A toothed belt, HTD 5M and 15 mm wide, lifts a trolley along a mast; its two open ends meet at the trolley's middle and have to be held there. This part grips them from the toothed side, drawn against a flat backing by four M4 screws that stand 28 mm apart across the belt and 36 mm apart along it, centred on the joint. The screws reach 4.65 mm past the belt's tooth roots. The mast's face slides by 9.9 mm beyond those roots, so everything has to fit in that gap. The belt pulls with 280 N, and 420 N at starts. Twelve a year, in a dry hall.

Squeezing a smooth belt between plates relies on friction and creeps. I let the teeth carry the pull: twelve grooves at 5 mm pitch take six teeth of each end, so a start loads each tooth with 420 / 6 = 70 N.

The plate is 6.35 mm thick and leaves 3.5 mm to the mast. Steel suits it better than aluminium, because the M4 threads are short: the screws engage 4.65 mm, about six pitches. I use S235, laser-cut to 44 × 60 mm, then tapped, grooved and zinc-plated.

The grooves are 3.175 mm wide and 2.2 mm deep, which leaves 4.15 mm of plate under them. Each is 19 mm long overall. Its ends are round from the cutter, but the straight part is 15.8 mm, so the full width of the belt seats. The screws pass 4.5 mm clear of the belt's edges, so the belt needs no holes.

CAD program (build123d, mm):

```python
"""Belt clamp."""

from build123d import *

PLATE_6 = 6.35
BELT_PITCH = 5
CLAMP_SIZE, CLAMP_SCREWS = (44, 60), [(y, z) for y in (-14, 14) for z in (-18, 18)]
GROOVE, GROOVE_LENGTH, GROOVE_DEPTH, GROOVE_YS = 3.175, 19, 2.2, [BELT_PITCH * (k - 5.5) for k in range(12)]  # six teeth of each belt end
BASE = (Align.CENTER, Align.CENTER, Align.MIN)
DOWN = (0, 0, -1)


def toward(point, way):
    """A place whose z axis points along way."""
    return Plane(point, z_dir=way).location


def drill(points, way, d, depth, sink=0):
    """Holes from each point along way, with a 90 degree countersink of diameter sink."""
    with Locations(*[toward(p, way) for p in points]):
        Cylinder(d / 2, depth, align=BASE, mode=Mode.SUBTRACT)
        if sink:
            Cone(sink / 2, d / 2, (sink - d) / 2, align=BASE, mode=Mode.SUBTRACT)


def pierce(points, d, thickness, sink=0):
    """Holes through a plate that lies on the XY plane."""
    drill([(x, y, thickness) for x, y in points], DOWN, d, thickness, sink)


def clamp_plate(thickness, hole):
    with BuildPart() as plate:
        with BuildSketch():
            RectangleRounded(*CLAMP_SIZE, 3)
        extrude(amount=thickness)
        pierce(CLAMP_SCREWS, hole, thickness)
    return plate.part


with BuildPart() as clamp:
    add(clamp_plate(PLATE_6, 4))
    with BuildSketch(Plane.XY.offset(PLATE_6)), Locations(*[(0, y) for y in GROOVE_YS]):
        SlotOverall(GROOVE_LENGTH, GROOVE)
    extrude(amount=-GROOVE_DEPTH, mode=Mode.SUBTRACT)

result = clamp.part
```
